Four soft mounts hang a 14 g camera unit under a plate in a drone, and must keep rotor vibration, which is at 155 Hz in hover and higher under power, out of the picture. Each joins two 5.2 mm holes on one upright axis, the lower in a plate at most 1.45 mm thick and the upper in one 1 mm thick, with at least 3.7 mm between their facing sides; the nearest neighbour's axis is 12.8 mm away. They are fitted by hand, without tools or glue, and have to hold at twice the unit's weight, in air of up to 40 °C; 200,000 a year.

To isolate from 155 Hz the unit should ride at about 60 Hz. For 14 g that is 0.014 x 377² = 2 N/mm, or 0.5 N/mm a mount. A solid plug of this size would be far too stiff, so I make a hollow ball with a 0.5 mm wall, 8.6 mm across, between the plates. It is moulded in soft silicone of about 30 Shore A, and the stiffness is to be tested.

Each end has a 5.2 mm neck as long as its plate is thick at most, then a head of 6.4 mm. The 0.6 mm lip all round holds the plate, and the head's outer edge tapers to lead it into the hole. A 4.2 mm bore runs right through. It lets the head fold when it is pulled into place, and the mould's core pin leaves by it, stretching the soft rubber over its bulge.

CAD program (CadQuery, mm):

```python
"""Damper. z = 0 on the camera frame's roof."""

import cadquery as cq

THIN = 1.0
STAGE_Z = 32
CHEEK = [(61, 5.8, 0.6), (64.1, 5.8, 0.6), (67.6, 13.6, 3), (69, 28.3, 0)]
ROOF_T = 1.45
DAMPER = (5.2, 6.4, 1.2, 8.6, 0.5)


def damper_hollow(past=0.0):
    """The bore and the ball's inside, which the mould's pin forms."""
    bore, wall, gap = DAMPER[0] / 2 - DAMPER[4], DAMPER[4], STAGE_Z - CHEEK[-1][1]
    low, high = -ROOF_T - DAMPER[2] - past / 20, gap + THIN + DAMPER[2] + past
    return (
        cq.Workplane("XZ")
        .moveTo(bore, gap - wall)
        .lineTo(bore, high)
        .lineTo(0, high)
        .lineTo(0, low)
        .lineTo(bore, low)
        .lineTo(bore, wall)
        .threePointArc((DAMPER[3] / 2 - wall, gap / 2), (bore, gap - wall))
        .close()
        .revolve(360, (0, 0), (0, 1))
    )


neck, head, cap, belly = DAMPER[0] / 2, DAMPER[1] / 2, DAMPER[2], DAMPER[3] / 2
gap, low, high = STAGE_Z - CHEEK[-1][1], -ROOF_T, STAGE_Z - CHEEK[-1][1] + THIN
damper = (
    cq.Workplane("XZ")
    .moveTo(neck + 0.4, gap)
    .lineTo(neck, gap)
    .lineTo(neck, high)
    .lineTo(head, high)
    .lineTo(head, high + 0.4)
    .lineTo(neck, high + cap)
    .lineTo(0, high + cap)
    .lineTo(0, low - cap)
    .lineTo(neck, low - cap)
    .lineTo(head, low - 0.4)
    .lineTo(head, low)
    .lineTo(neck, low)
    .lineTo(neck, -0.1)
    .lineTo(neck + 0.4, -0.1)
    .threePointArc((belly, gap / 2), (neck + 0.4, gap))
    .close()
    .revolve(360, (0, 0), (0, 1))
    .cut(damper_hollow())
)

result = damper
```
